Hanging from a motor, this shaft turns a coolant pump's impellers at 3,420 rpm with 0.7 N m and 100 N of downward thrust, in emulsion. Below the datum, which is the top of the clamped column, 82.1 mm of impellers, spacers, bearing ring and screw hub (bores 10 to 10.1 mm) are clamped upward by a 1.6 mm washer and an M8 lock nut tightened to 6 N m; the driven pieces have a flat in the bore, 4.25 mm off axis, and the highest ends 8 mm below the datum. Above it come a 3 mm spring pin at 149.4 mm, a seal with an O-ring for a 12 mm shaft, a 12 mm clamp coupling from 207.9 mm, a 5 mm thrust pin at 221.9 mm, and the motor shaft's end at 230.9 mm; 8,000 a year.

The seal's O-ring needs a smooth 12 mm surface, so I start from ground 316 bar and leave that length untouched. The lower end is turned to 9.97 mm, which gives the clamped column a shoulder about 1 mm wide.

A single flat, 4.2 mm off axis, drives the impellers and the screw hub. It stops 4.1 mm short of the shoulder, above the highest driven piece. Both pin holes run square to it, so one clamping on the mill cuts all three.

The thread relief is 6.2 mm across and sits inside the screw hub, clear of the washer. It is the weakest section: 6 N m gives at most 6 / (0.2 × 0.008) = 3,750 N, or 124 MPa, and it carries no drive torque.

The seal's O-ring slides over the thrust pin's hole during fitting, so both mouths are countersunk to 6.6 mm. The top ends 1 mm below the motor shaft.

The model, in CadQuery:

```python
"""Shaft, upright as in use; Z = 0 lies 104.1 mm below the datum, which is at SHOULDER."""

import cadquery as cq

PITCH = 21
CHAMBERS = 9
STAGES = 3
FIRST_SEAM = 49
NEST_DEPTH = 6.9
SHROUD_Z = 8
VANE_H = 3
PLATE_T = 1
JOURNAL_L = 12
LONG_SPACER = PITCH - PLATE_T
SHORT_SPACER = LONG_SPACER - JOURNAL_L
PLATE_Z = SHROUD_Z + VANE_H
FLOORS = [FIRST_SEAM - NEST_DEPTH + i * PITCH for i in range(CHAMBERS + 1)]
SHAFT_D, SHAFT_TIP, SHAFT_TOP, TIP_THREAD, RELIEF_D, RELIEF_W = 12, 9.5, 334, 8, 6.2, 2.65
STEM_D, STEM_FROM, FLAT_Y, FLAT_TO = 9.97, 25.5, 4.2, 100
SHOULDER = FLOORS[STAGES - 1] + PLATE_Z + PLATE_T + SHORT_SPACER
PIN_Z = 326
PIN_HOLE = 5.03
PIN_MOUTH = 6.6
SEAL_FACE = 283
SEAL_RING_H = 10
SPRING_L = 14
SPRING_Z = SEAL_FACE - SEAL_RING_H - SPRING_L
DRIVER_T = 1
DRIVE_PIN_D = 3
DRIVE_PIN_DROP = 4.5
DRIVER_Z = SPRING_Z - DRIVER_T
DRIVE_PIN_Z = DRIVER_Z - DRIVE_PIN_DROP

shaft = (
    cq.Workplane("XZ")
    .polyline([
        (0, SHAFT_TIP), (TIP_THREAD / 2 - 1, SHAFT_TIP), (TIP_THREAD / 2, SHAFT_TIP + 1),
        (TIP_THREAD / 2, STEM_FROM - RELIEF_W), (RELIEF_D / 2, STEM_FROM - RELIEF_W), (RELIEF_D / 2, STEM_FROM),
        (STEM_D / 2 - 0.5, STEM_FROM), (STEM_D / 2, STEM_FROM + 0.5), (STEM_D / 2, SHOULDER), (SHAFT_D / 2, SHOULDER),
        (SHAFT_D / 2, SHAFT_TOP - 2), (SHAFT_D / 2 - 0.7, SHAFT_TOP), (0, SHAFT_TOP),
    ])
    .close()
    .revolve(360, (0, 0, 0), (0, 1, 0))
)
shaft = shaft.cut(
    cq.Workplane("XY", origin=(0, FLAT_Y, 0)).box(STEM_D, 2, FLAT_TO, centered=(True, False, False))
)
for plane, y in (("ZX", SHAFT_D / 2), ("XZ", -SHAFT_D / 2)):  # the seal's O-ring passes both mouths
    shaft = (
        shaft.copyWorkplane(cq.Workplane(plane, origin=(0, y, PIN_Z)))
        .cskHole(PIN_HOLE, PIN_MOUTH, 90, SHAFT_D)
    )
shaft = (
    shaft.copyWorkplane(cq.Workplane("XZ", origin=(0, -SHAFT_D / 2, DRIVE_PIN_Z)))
    .hole(DRIVE_PIN_D)
)

result = shaft
```
